- Outboard end of a turning hub motor: carries the wheel, holds one bearing, keeps water out (IP65).
- Datum: outboard end face of the drum; lengths run outboard.
- Drum: bore 154 mm, 170 mm outside, eight M4 threads on a 162 mm circle for 14 mm screws. A gear inside starts at -7 mm. O-ring 150 x 2.
- Bearing 17 x 47 x 14, from 21.5 to 35.5 mm. Its outer ring turns under load. The fixed shaft ends at 35 mm.
- Wheel: seats at 15 mm, centre hole 60.5 mm, four M12 studs on a 100 mm circle, each pulled to 21 kN. Stud heads are 20 mm across and 3 mm high.
- A fixed plate of 102 mm inside reaches 2 mm.
- Loads: 1,000 N at 55 mm, 1,282 N at the bearing, 120 N m.
- 3,000 a year.

This dished shape with bosses would waste most of a billet, so it is die-cast in A380, and only the seats are turned.

The end is closed over the shaft, so no rotating seal is needed here. The four stud holes do lead into the motor, so the studs' knurls are bedded in sealant as they are pressed in. The 60 mm pilot, which guides the wheel on until the cones of its nuts centre it, also houses the bearing, with 6.5 mm of wall round it. This brings the bearing within 26.5 mm of the wheel load. The bore is 0.025 mm under the bearing, so the turning ring does not creep when cold.

The general wall is 4.5 mm. Bosses of 25 mm thicken it to 8.5 mm at the studs, where each head presses with 21,000 / 191 mm² = 110 MPa. Ribs stand between them. The stud heads end 1.5 mm clear of the fixed plate.

The spigot is 153.9 mm across and 6.8 mm long, which leaves 0.2 mm to the gear, and carries the O-ring groove. The screw heads sit in 10 mm sinks with 6 mm of metal under them, so 8 mm of thread engages. Pockets between the screws keep the flange from being one thick ring.

The model, in build123d:

```python
"""Closed cover. Z runs outboard along the axle; the drum's end face, from which the brief measures, lies at Z = 66.5."""

import math
from build123d import *

DRUM_Z1 = 66.5
DRUM_BORE = 154
COVER_EDGE, DISH_D, DISH_RISE = 8, 140, 7
SCREW_CIRCLE = 162
SCREW_COUNT = 8
SCREW_SINK_D = 10
CLOSED_GRIP = 6
SCREW_HOLE = 4.5
STUD_ANGLE = -4
SPIGOT_LENGTH, SPIGOT_PLAY, SPIGOT_BORE = 6.8, 0.1, 147.6
GROOVE_DEPTH = 1.55
GROOVE_WIDTH = 2.7
GROOVE_FROM = 1.8
STOCK = 0.5
LEAD_IN = 0.5
CORE_CIRCLE, CORE_WIDTH, CORE_FROM, CORE_DRAFT = 160.8, 4, 6.1, 3  # pockets in the covers' flanges
CLOSED_D, CLOSED_WALL = 171, 4.5
WHEEL_FACE = DRUM_Z1 + COVER_EDGE + DISH_RISE
PILOT_D, PILOT_TOP_D, PILOT_Z, RELIEF_D, RELIEF_DEPTH = 60, 50, 107, 78, 1.5
STUD_CIRCLE = 100
STUD_COUNT = 4
STUD_HOLE = 12.5
STUD_BOSS_D = 25
STUD_BOSS_Z = 73
OUTER_BEARING = (17, 47, 14)
OUTER_BEARING_Z = 88
OUTER_PRESS = 0.025
UP = (Align.CENTER, Align.CENTER, Align.MIN)


def spans(points, closed=True):
    """An outline as (start, end, radius, middle): radius 0 is a line, above 0 an arc that turns left."""
    out, marks = [], []
    for k, point in enumerate(points):
        here, corner = Vector(*point[:2]), point[2] if len(point) > 2 else 0
        if not corner or not closed and k in (0, len(points) - 1):
            marks.append((here, here, 0, None))
            continue
        back = (Vector(*points[k - 1][:2]) - here).normalized()
        ahead = (Vector(*points[(k + 1) % len(points)][:2]) - here).normalized()
        half = math.acos(back.dot(ahead)) / 2
        cut = corner / math.tan(half) if corner > 0 else -corner
        middle = here + (back + ahead).normalized() * (corner / math.sin(half) - corner)
        marks.append((here + back * cut, here + ahead * cut, math.copysign(corner, ahead.cross(back).Z) if corner > 0 else 0, middle))
    for k, (a, b, radius, middle) in enumerate(marks):
        if (b - a).length > 1e-6:
            out.append(((a.X, a.Y), (b.X, b.Y), radius, (middle.X, middle.Y)))
        after = marks[(k + 1) % len(marks)][0]
        if (closed or k < len(marks) - 1) and (after - b).length > 1e-6:
            out.append(((b.X, b.Y), (after.X, after.Y), 0, None))
    return out


def curves(points, closed=True):
    return [Edge.make_three_point_arc(a, middle, b) if radius else Edge.make_line(a, b) for a, b, radius, middle in spans(points, closed)]


def sketch(points, plane=Plane.XZ):
    """The face inside an outline; on the XZ plane its points are (radius, z)."""
    with BuildSketch(plane) as face:
        make_face(curves(points))
    return face.sketch


def level(z):
    return Plane.XY.offset(z)


def band(inner, outer, z0, z1, corner=0):
    """The section of a ring between two diameters."""
    return [(inner / 2, z0, corner), (outer / 2, z0, corner), (outer / 2, z1, corner), (inner / 2, z1, corner)]


def spigot(face, way):
    """A cover's turned flange and spigot, from the rim inward; way is where the drum lies."""
    return [(CLOSED_D / 2 + 1, face), ((DRUM_BORE - SPIGOT_PLAY) / 2, face), ((DRUM_BORE - SPIGOT_PLAY) / 2, face + way * SPIGOT_LENGTH, -LEAD_IN),
            (SPIGOT_BORE / 2 - 1, face + way * SPIGOT_LENGTH)]


def spigot_cut(face, way):
    beyond = face + way * (SPIGOT_LENGTH + 2)
    return [*spigot(face, way), (SPIGOT_BORE / 2 - 1, beyond), (CLOSED_D / 2 + 1, beyond)]


def spigot_cast(face, way, rim):
    end = face + way * (SPIGOT_LENGTH + STOCK)
    return [(rim / 2, face + way * STOCK), (DRUM_BORE / 2 + 0.7, face + way * STOCK, 0.8), (DRUM_BORE / 2 + 0.35, end), (SPIGOT_BORE / 2 + 0.2, end)]


def oring_groove(face, way):
    return band(DRUM_BORE - 2 * GROOVE_DEPTH, DRUM_BORE + 1, *sorted((face + way * GROOVE_FROM, face + way * (GROOVE_FROM + GROOVE_WIDTH))))


def bore_cut(points):
    """The room that a bored contour leaves."""
    rise = math.copysign(0.01, points[0][1] - points[-1][1])
    return [*points, *([(0, points[-1][1])] if points[-1][0] else []), (0, points[0][1] + rise), (points[0][0], points[0][1] + rise)]


def flange_cores(face, way, grip, depth):
    """What the die keeps free in a cover's rim: the seats and holes of the screws, and a pocket between each two."""
    with BuildPart() as cores:
        with BuildSketch(level(face - way * grip)):
            with PolarLocations(SCREW_CIRCLE / 2, SCREW_COUNT):
                Circle(SCREW_SINK_D / 2)
        extrude(amount=COVER_EDGE + DISH_RISE, dir=(0, 0, -way), taper=-CORE_DRAFT / 2)
        with BuildSketch(level(face - way * grip)):
            with PolarLocations(SCREW_CIRCLE / 2, SCREW_COUNT):
                Circle(SCREW_HOLE / 2 - 0.15)
        extrude(amount=grip + STOCK, dir=(0, 0, way), taper=CORE_DRAFT)
        with BuildSketch(level(face + way * STOCK)):
            with PolarLocations(0, SCREW_COUNT):
                SlotArc(Edge.make_circle(CORE_CIRCLE / 2, start_angle=CORE_FROM, end_angle=360 / SCREW_COUNT - CORE_FROM), CORE_WIDTH)
        extrude(amount=depth + STOCK, dir=(0, 0, -way), taper=CORE_DRAFT)
        floors = [floor for z in (face - way * grip, face - way * depth) for floor in cores.faces().filter_by(Plane.XY).filter_by_position(Axis.Z, z - 0.01, z + 0.01)]
        fillet([edge for floor in floors for edge in floor.outer_wire().edges()], 0.6)
    return cores.part


CLOSED_INSIDE, OUTER_SEAT_Z = WHEEL_FACE - CLOSED_WALL, OUTER_BEARING_Z + OUTER_BEARING[2]
OUTER_BORE_R, OUTER_MOUTH, PILOT_FOOT = OUTER_BEARING[1] / 2, OUTER_BEARING_Z - 1, CLOSED_INSIDE - 1.5
CLOSED_CAST = [
    (0, PILOT_Z), (PILOT_TOP_D / 2, PILOT_Z, 1.5), (PILOT_D / 2 + 0.3, PILOT_Z - 5), (PILOT_D / 2 + 0.7, WHEEL_FACE - RELIEF_DEPTH, 0.8),  # pilot
    (RELIEF_D / 2 + 3, WHEEL_FACE + STOCK), (DISH_D / 2 - 1.1, WHEEL_FACE + STOCK), (CLOSED_D / 2 - 0.25, DRUM_Z1 + COVER_EDGE, 0.6),  # wheel face and cone
    *spigot_cast(DRUM_Z1, -1, CLOSED_D), (SPIGOT_BORE / 2 - 0.5, CLOSED_INSIDE - 2.5, 2.5), (DISH_D / 2 - 1, CLOSED_INSIDE, 3),  # spigot and dish
    (RELIEF_D / 2 - 2, CLOSED_INSIDE, 5), (PILOT_D / 2 + 1, PILOT_FOOT, 5), (PILOT_D / 2 - 3.7, PILOT_FOOT, 1), (PILOT_D / 2 - 4.3, OUTER_MOUTH, 0.8),
    (OUTER_BORE_R - 0.3, OUTER_MOUTH), (OUTER_BORE_R - 0.95, OUTER_SEAT_Z - STOCK, 0.8),  # bearing seat
    (OUTER_BORE_R - 3, OUTER_SEAT_Z - STOCK), (OUTER_BORE_R - 3.5, OUTER_SEAT_Z + 1.5, 1), (0, OUTER_SEAT_Z + 1.5)]
CLOSED_BORES = [(OUTER_BORE_R + 0.8, OUTER_MOUTH), (OUTER_BORE_R - OUTER_PRESS / 2, OUTER_MOUTH, -LEAD_IN), (OUTER_BORE_R - OUTER_PRESS / 2, OUTER_SEAT_Z),
                (OUTER_BORE_R - 4, OUTER_SEAT_Z)]
WHEEL_SEAT = [(DISH_D / 2 + 2, WHEEL_FACE), (PILOT_D / 2, WHEEL_FACE), (PILOT_D / 2, PILOT_Z - 3)]


def closed_cover_casting():
    with BuildPart() as casting:
        revolve(sketch(CLOSED_CAST), Axis.Z)
        with BuildSketch(level(CLOSED_INSIDE + 1)):  # bosses under the stud heads and ribs between them
            with PolarLocations(STUD_CIRCLE / 2, STUD_COUNT, start_angle=STUD_ANGLE):
                Circle(STUD_BOSS_D / 2 + 0.5)
            with PolarLocations(STUD_CIRCLE / 2 + 3, STUD_COUNT, start_angle=STUD_ANGLE + 45):
                SlotOverall(28, 4)
        extrude(amount=STUD_BOSS_Z - CLOSED_INSIDE - 1, taper=6)
        fillet(casting.edges(Select.NEW), 0.8)
        with Locations((0, 0, STUD_BOSS_Z)), PolarLocations(STUD_CIRCLE / 2, STUD_COUNT, start_angle=STUD_ANGLE):
            Cone(STUD_HOLE / 2 - 0.3, STUD_HOLE / 2 - 0.8, WHEEL_FACE + STOCK - STUD_BOSS_Z, align=UP, mode=Mode.SUBTRACT)
        add(flange_cores(DRUM_Z1, -1, CLOSED_GRIP, 6.5), mode=Mode.SUBTRACT)
    return casting.part


with BuildPart() as cover:
    add(closed_cover_casting())
    for cut in (spigot_cut(DRUM_Z1, -1), oring_groove(DRUM_Z1, -1), bore_cut(CLOSED_BORES), [*WHEEL_SEAT, (WHEEL_SEAT[0][0], PILOT_Z)]):
        revolve(sketch(cut), Axis.Z, mode=Mode.SUBTRACT)
    with Locations((0, 0, DRUM_Z1 + CLOSED_GRIP)), PolarLocations(SCREW_CIRCLE / 2, SCREW_COUNT):
        Hole(SCREW_HOLE / 2, CLOSED_GRIP)
    with Locations((0, 0, WHEEL_FACE)), PolarLocations(STUD_CIRCLE / 2, STUD_COUNT, start_angle=STUD_ANGLE):
        Hole(STUD_HOLE / 2, WHEEL_FACE - STUD_BOSS_Z)

result = cover.part
```
